On a robot's control cabinet, the hand-held pendant plugs into a socket above the roof. Its housing is needed.

Positions are from the roof's rear edge forward, from its middle line, and up from the roof.
- A bracket on the roof has two upright arms with outer faces 86.5 mm either side of the middle line. Each has M4 nuts 106 and 138 mm forward, 26 mm up. The arms reach from 96 to 148 mm forward, and 38 mm up.
- Socket: M22 thread, 18 mm deep behind its panel, with a nut 27 mm across flats. It faces sideways.
- The socket's cable comes through the roof 186 mm forward, 20 mm off the middle line.
- The arm's mounting plate begins 229 mm forward, and the arm turns 79 mm above the roof.
- Users tug the cable. The housing must lift off for service.
- 150 a year.

A cover that drops over the bracket and is screwed from the sides can be lifted off without opening the cabinet. It is one piece of 1.5 mm DC01, laser-cut and folded into an upturned tray, 142 × 177 × 52 mm, with an open bottom.

The 177 mm width leaves 174 mm inside, and the bracket is 173 mm wide over its arms. That gives 0.5 mm on each side, which the screws pull shut. At 176 mm, the box would have no play for paint and bending tolerance, and could jam on the arms. A tug on the cable goes through the side walls into the bracket, by two M4 screws on each side. Centred 156 mm forward, the box ends 2 mm short of the arm's mounting plate. Its 52 mm height leaves 27 mm under the turning arm.

The 22.5 mm socket hole is in one side wall only, at half height, 186 mm forward. That is level with the cable hole in the roof, and clear of the bracket's arms.

At each corner the flanges stop short of each other, so that all four can be folded.

CAD program (CadQuery, mm):

```python
"""Roof box. The origin is in the middle of its top face, 156 mm forward of the roof's rear edge and 52 mm above the roof; x points forward."""

import cadquery as cq

SHEET = 1.5
BEND_R = 1.5
PANEL_HOLE = 22.5
ROOF_BOX = (142, 177, 52)  # its width leaves 0.5 on each side of the bracket's arms
BOX_SCREWS = (-50, -18)
BOX_SOCKET_X = 30
CLEAR = {2.5: 2.9, 3: 3.4, 4: 4.5, 5: 5.5, 6: 6.6, 8: 9, 10: 11, 12: 13.5, 16: 17.5, 20: 22}


def strip(across, deep, t, r, plane):
    """The section of a sheet t thick, across wide, with both ends bent down to an inner radius r."""
    outer = across / 2
    inner = outer - t
    bend = r + t
    return (
        cq.Workplane(plane)
        .moveTo(-outer, -deep)
        .lineTo(-outer, -bend)
        .tangentArcPoint((-outer + bend, 0), relative=False)
        .lineTo(outer - bend, 0)
        .tangentArcPoint((outer, -bend), relative=False)
        .lineTo(outer, -deep)
        .lineTo(inner, -deep)
        .lineTo(inner, -bend)
        .tangentArcPoint((inner - r, -t), relative=False)
        .lineTo(-inner + r, -t)
        .tangentArcPoint((-inner, -bend), relative=False)
        .lineTo(-inner, -deep)
        .close()
    )


def tray(size, deep, t=SHEET, r=BEND_R):
    """A sheet with its outer face on z = 0 and four flanges folded down."""
    length, width = size
    sides = strip(length, deep, t, r, "XZ").extrude(width / 2 - t - r - 0.5, both=True)
    ends = strip(width, deep, t, r, "YZ").extrude(length / 2 - t - r - 0.5, both=True)
    return sides.union(ends)


screws = (
    cq.Workplane("XZ")
    .pushPoints([(x, -ROOF_BOX[2] / 2) for x in BOX_SCREWS])
    .circle(CLEAR[4] / 2)
    .extrude(ROOF_BOX[1], both=True)
)
socket = (
    cq.Workplane("XZ")
    .center(BOX_SOCKET_X, -ROOF_BOX[2] / 2)
    .circle(PANEL_HOLE / 2)
    .extrude(ROOF_BOX[1])
)

result = tray(ROOF_BOX[:2], ROOF_BOX[2]).cut(screws).cut(socket)
```
